Design the first gear of a wheel drive. It sits on the motor's shaft and turns a wheel with 65 teeth: module 0.8, 20° pressure angle, profile shift -0.3, 9 mm wide. The centres are 32 mm apart.

The shaft end is 6.02 mm in diameter and 10 mm long, up to a 10 mm shoulder. There is no flat or keyway. The mating wheel starts 1 mm beyond that shoulder and ends level with the shaft's tip. On assembly the motor goes in with its gear already on, through a 26 mm hole.

Torque is 0.83 N·m in steady running and 2.5 N·m at the peak, in both directions, at up to about 3,450 rpm. It runs in grease and should last as long as the cart. Yearly need: 400.

The centre distance settles the teeth: 2 × 32 / 0.8 = 80 in all, so this gear has 15. A profile shift of +0.3 balances the wheel's -0.3. It also avoids undercut, which 15 unshifted teeth would have, and thickens the roots.

At the peak, 2.5 N·m on a 6 mm pitch radius gives about 415 N. On the 9 mm of common face that is roughly 170 MPa at the root. 16MnCr5, hobbed and case hardened, takes this and resists wear.

The gear fills the shaft's 10 mm, so it covers the whole mating face. The bore is ground to 6.00 mm after hardening, for a press fit of 0.02 mm. At a friction of 0.1 that holds over 10 N·m. A keyway would cut into the 2.2 mm of metal between bore and tooth root. One end has a 0.4 mm lead-in. The tip diameter of 14.1 mm passes the 26 mm hole easily.

The part in build123d (millimetres):

```python
"""Motor pinion."""

import math
from build123d import *

LEAD_IN = 0.4
FIRST_MODULE = 0.8
FIRST_TEETH = (15, 65)
SHIFT, BACKLASH = 0.3, 0.06
PINION_W = 10
PINION_BORE = 6
CUT = Mode.SUBTRACT
ON_BASE = (Align.CENTER, Align.CENTER, Align.MIN)


def rod(d, z0, z1, at=(0, 0), mode=Mode.ADD):
    with Locations((*at, z0)):
        Cylinder(d / 2, z1 - z0, align=ON_BASE, mode=mode)


def seat(origin, z, x=None):
    """The place at origin whose z axis, and x axis if given, point as named."""
    return Location(Plane(origin, x_dir=x, z_dir=z))


def tip_d(module, teeth, shift):
    return module * (teeth + 2 + 2 * shift)


def gear_sketch(module, teeth, shift, z):
    """Involute teeth, 20 degrees, with a tooth on the x axis."""
    alpha, pitch_r = math.radians(20), module * teeth / 2
    base, tip, root = pitch_r * math.cos(alpha), tip_d(module, teeth, shift) / 2, pitch_r - module * (1.25 - shift)
    involute = lambda a: math.tan(a) - a
    thick = module * (math.pi / 2 + 2 * shift * math.tan(alpha)) - BACKLASH
    half = lambda r: thick / (2 * pitch_r) + involute(alpha) - involute(math.acos(min(base / r, 1)))
    start = max(base, root)
    at = lambda r, side, k: Vector(r, 0).rotate(Axis.Z, 360 * k / teeth + side * math.degrees(half(r)))
    edges = []
    for k in range(teeth):
        for side in (-1, 1):
            edges.append(Edge.make_three_point_arc(at(start, side, k), at((start + tip) / 2, side, k), at(tip, side, k)))
            if start > root:
                edges.append(Edge.make_line(at(root, side, k), at(start, side, k)))
        edges += [Edge.make_line(at(tip, -1, k), at(tip, 1, k)), Edge.make_line(at(root, 1, k), at(root, -1, k + 1))]
    with BuildSketch(Plane.XY.offset(z)) as sketch:
        add(Face(Wire(edges)))
    return sketch.sketch


def lead_in(d, at, mouth, way):
    with Locations(seat((*at, mouth), (0, 0, way))):
        Cone(d / 2 + LEAD_IN, d / 2, LEAD_IN, align=ON_BASE, mode=CUT)


with BuildPart() as pinion:
    extrude(gear_sketch(FIRST_MODULE, FIRST_TEETH[0], SHIFT, 0), PINION_W, dir=(0, 0, 1))
    rod(PINION_BORE, 0, PINION_W, mode=CUT)
    lead_in(PINION_BORE, (0, 0), 0, 1)

result = pinion.part
```
